- Closes the lower end of a small air cylinder and stops its piston. Fitters take it out by hand to change seals.
- z = 0 is the upper face of the retaining ring (DIN 472, 26 × 1.2) that holds it. The ring's lugs reach in to Ø19.6.
- Housing bore: Ø26 from the housing's lower end at z = −3 up to z = 0.7, a cone at 30° to the axis, then Ø25.5 up to z = 5.
- Seal: O-ring 23.5 × 1.
- The piston runs in a bore of Ø25 and must stop with its underside at z = 4. A Ø7 bolt head hangs 1.8 below it.
- Air enters through the wall between z = 3.25 and 4.75, and must lift the piston at 2 bar against 30 N of drag.
- An adapter's spigot comes up to z = −1.3.
- Pressure is 6 bar at most; the piston lands with 265 N.
- Yearly need: 2,000.

At 6 bar the air pushes with 511 mm² × 0.6 MPa = 306 N, which is little for a disc this size. Turned and anodised 6061 is enough.

A 0.6 mm flange of Ø25.9 rests on the retaining ring, and the 30° cone above it matches the housing's. The spigot is Ø25.4 and ends at z = 3.2, just below the air inlet. Its groove of Ø23.9 squeezes the seal by 20%.

The piston stops on a central land that rises to z = 4. At 11 mm across it leaves 396 mm² for the air, so 2 bar lifts with 79 N. The land is hollow, Ø8 and 2.2 mm deep, and clears the bolt's head by 0.4 mm.

Underneath, a Ø16 hub gives depth for a pulling thread. It passes between the ring's lugs, and at 1 mm high it stays 0.3 mm clear of the adapter. Fingers can't take hold of the hub itself: it lies 2 mm inside the housing, with 5 mm of room around it and only 0.7 mm of straight wall. So its centre has a blind M2 thread, 1.2 mm deep in a hole drilled 1.9 mm, and a screw turned in finger-tight pulls the cap out. Of the 2.8 mm between the hub's face and the hollow, the drill's point leaves 0.6 mm, so the cap stays airtight.

The model, in OpenSCAD:

```openscad
// Cap. Origin: the middle of the face that bears on the retaining ring.

$fn = 96;

EDGE = 0.3;
SMALL_EDGE = 0.2;
PILOT_D = 26;  // H8 once coated, centres the housing on an adapter's h7 spigot
PILOT_DEPTH = 1.8;  // down to the retaining ring; also the edge margin of DIN 472
CAP_SEAT_D = 25.5;
CAP_CONE_ANGLE = 30;
RING_Z = PILOT_DEPTH;
PISTON_Z = 7;  // underside of the stopped piston; like RING_Z and CAP_Z, from the housing's lower end
PISTON_STOP_D = 11;  // small, so that 2 bar lifts the piston off its stop
RING_T = 1.2;
CAP_Z = RING_Z + RING_T;
CAP_PLAY = 0.1;
CAP_D = CAP_SEAT_D - CAP_PLAY;
CAP_H = 3.2;
CAP_FLANGE_D = PILOT_D - CAP_PLAY;
CAP_FLANGE_H = 0.6;  // air and piston keep it on the ring
CAP_GROOVE_D = 23.9;  // squeezes the seal by 20%
CAP_GROOVE_Z = 1.3;
CAP_GROOVE_W = 1.3;
CAP_HUB_D = 16;
CAP_HUB_H = 1;
PULL_THREAD = 2;  // M2, for a screw that pulls the cap out
PULL_THREAD_DEPTH = 1.2;
PULL_DRILL_D = 1.6;
PULL_DRILL_DEPTH = 1.9;  // the point beyond it leaves 0.6 under the hollow
DRILL_POINT = 140;
CAP_STOP_D = PISTON_STOP_D;
CAP_STOP_BORE = 8;  // takes the head of the piston bolt
CAP_STOP_DEPTH = 2.2;
CAP_STOP_TOP = PISTON_Z - CAP_Z;
eps = 0.01;

function lead_length(step, angle) = step / tan(angle);

// Flange, and the spigot that carries the seal
module flange_profile() {
    polygon([
        [0, 0],
        [CAP_FLANGE_D / 2 - SMALL_EDGE, 0],
        [CAP_FLANGE_D / 2, SMALL_EDGE],
        [CAP_FLANGE_D / 2, CAP_FLANGE_H],
        [CAP_D / 2, CAP_FLANGE_H + lead_length((CAP_FLANGE_D - CAP_D) / 2, CAP_CONE_ANGLE)],
        [CAP_D / 2, CAP_H - SMALL_EDGE],
        [CAP_D / 2 - SMALL_EDGE, CAP_H],
        [0, CAP_H]
    ]);
}

// Hub, inside the retaining ring
module hub_profile() {
    polygon([
        [0, -CAP_HUB_H],
        [CAP_HUB_D / 2 - EDGE, -CAP_HUB_H],
        [CAP_HUB_D / 2, -CAP_HUB_H + EDGE],
        [CAP_HUB_D / 2, eps],
        [0, eps]
    ]);
}

// Blind pulling thread in the hub, drawn at its major diameter
module pull_thread_profile() {
    polygon([
        [0, -eps],
        [PULL_THREAD / 2 + SMALL_EDGE, -eps],
        [PULL_THREAD / 2 + SMALL_EDGE, 0],
        [PULL_THREAD / 2, SMALL_EDGE],
        [PULL_THREAD / 2, PULL_THREAD_DEPTH],
        [PULL_DRILL_D / 2, PULL_THREAD_DEPTH],
        [PULL_DRILL_D / 2, PULL_DRILL_DEPTH],
        [0, PULL_DRILL_DEPTH + lead_length(PULL_DRILL_D / 2, DRILL_POINT / 2)]
    ]);
}

module cap() {
    rotate_extrude()
        difference() {
            union() {
                flange_profile();
                hub_profile();
                // Land on which the piston stops, hollow for the bolt's head
                square([CAP_STOP_D / 2, CAP_STOP_TOP]);
            }
            translate([0, CAP_STOP_TOP - CAP_STOP_DEPTH])
                square([CAP_STOP_BORE / 2, CAP_STOP_DEPTH + eps]);
            // Seal groove
            translate([CAP_GROOVE_D / 2, CAP_GROOVE_Z])
                square([CAP_D, CAP_GROOVE_W]);
            translate([0, -CAP_HUB_H])
                pull_thread_profile();
        }
}

cap();
```
